Between a hollow cylinder rod and a rubber suction cup we need a connector that carries vacuum, and blow-off air at up to 0.6 MPa. Measure from its rod-side face.

The rod has an M4 thread, enters 6 mm, and has a 1.6 mm passage. A sealing washer, 7 mm across, lies under the face, and a nut behind it locks the joint with 0.6 N m. The fitter needs to hold the connector with a spanner.

The NBR cup has a socket 5 mm deep. It is 5 mm across for the first 2.5 mm, then 7 mm for 0.5 mm, then narrows to 4.7 mm. The cup must snap on by hand and seal. A lock ring with a 10.2 mm bore grips the cup's foot and has to slide back over the connector when the cup is changed.

The work weighs 3 N, and knocks reach 3 N sideways. Annual need: 6,000.

A spanner hold and a round barb on one axis make this a job for hexagon bar. C360 brass cuts fast and threads cleanly; nickel plating protects it.

The hexagon is 8 mm across flats, so its face fully supports the 7 mm washer. Its corners are turned to 8.8 mm, and the 10.2 mm lock ring passes over them. It is 9 mm long, because 6.2 mm of full thread, the tap's lead and the drill's run-out take 8.7 mm. A 1.6 mm hole continues the rod's passage.

The neck is 5.5 mm across and 2.5 mm long. The socket is 5 mm there, so the rubber is stretched and seals. The barb above is 7 mm across with a land of 0.5 mm, which gives the cup a square ledge to hang on. It then tapers to 4.7 mm over 2 mm, so the cup pushes on by hand.

CAD program (build123d, mm):

```python
"""Pad adapter."""

from math import radians, tan
from build123d import *

EDGE = 0.2  # broken edges
M4, M4_PITCH, M4_CORE = 4, 0.7, 3.3
TAP_LEAD, TAP_ROOM = 2, 1.6  # pitches: a bottoming tap's lead beyond the full thread, and the drilled hole beyond the tap
PASSAGE_D = 1.6
HEX_AF = 8
HEX_CORNERS = 8.8
HEX_L = 9
CROWN_ANGLE = 30
ADAPTER_THREAD = 6.2
ADAPTER_TAP = ADAPTER_THREAD + TAP_LEAD * M4_PITCH
ADAPTER_DRILL = ADAPTER_TAP + TAP_ROOM * M4_PITCH
NECK_D, NECK_L = 5.5, 2.5
BARB_D, BARB_LAND, BARB_L, BARB_TIP_D = 7, 0.5, 2.5, 4.7
UNDERSIDE = Plane((0, 0, 0), x_dir=(1, 0, 0), z_dir=(0, 0, -1))


def hexagon_crown(flats, corners, height):
    """Half the section of what is turned off a hexagon: a chamfer at each end, and all beyond the diameter of its corners."""
    start = flats / 2 - EDGE
    drop = (corners / 2 - start) * tan(radians(CROWN_ANGLE))
    with BuildSketch(Plane.XZ) as crown:
        Polygon((start, 0), (flats, 0), (flats, height), (start, height), (corners / 2, height - drop), (corners / 2, drop), align=None)
    return crown.sketch


def barb(neck_d):
    """Half the section of the adapter's neck and barb, from z = 0 upward."""
    return [(neck_d / 2, 0), (neck_d / 2, NECK_L), (BARB_D / 2, NECK_L), (BARB_D / 2, NECK_L + BARB_LAND), (BARB_TIP_D / 2, NECK_L + BARB_L)]


with BuildPart() as adapter:
    with BuildSketch():
        RegularPolygon(HEX_AF / 2, 6, major_radius=False)
    extrude(amount=HEX_L)
    revolve(hexagon_crown(HEX_AF, HEX_CORNERS, HEX_L), Axis.Z, mode=Mode.SUBTRACT)
    with BuildSketch(Plane.XZ), Locations((0, HEX_L)):
        Polygon((0, 0), *barb(NECK_D), (0, NECK_L + BARB_L), align=None)
    revolve(axis=Axis.Z)
    with Locations(UNDERSIDE):
        CounterSinkHole(M4 / 2, M4 / 2 + EDGE, ADAPTER_TAP, 90)
        Hole(M4_CORE / 2, ADAPTER_DRILL)
        Hole(PASSAGE_D / 2)

result = adapter.part
```
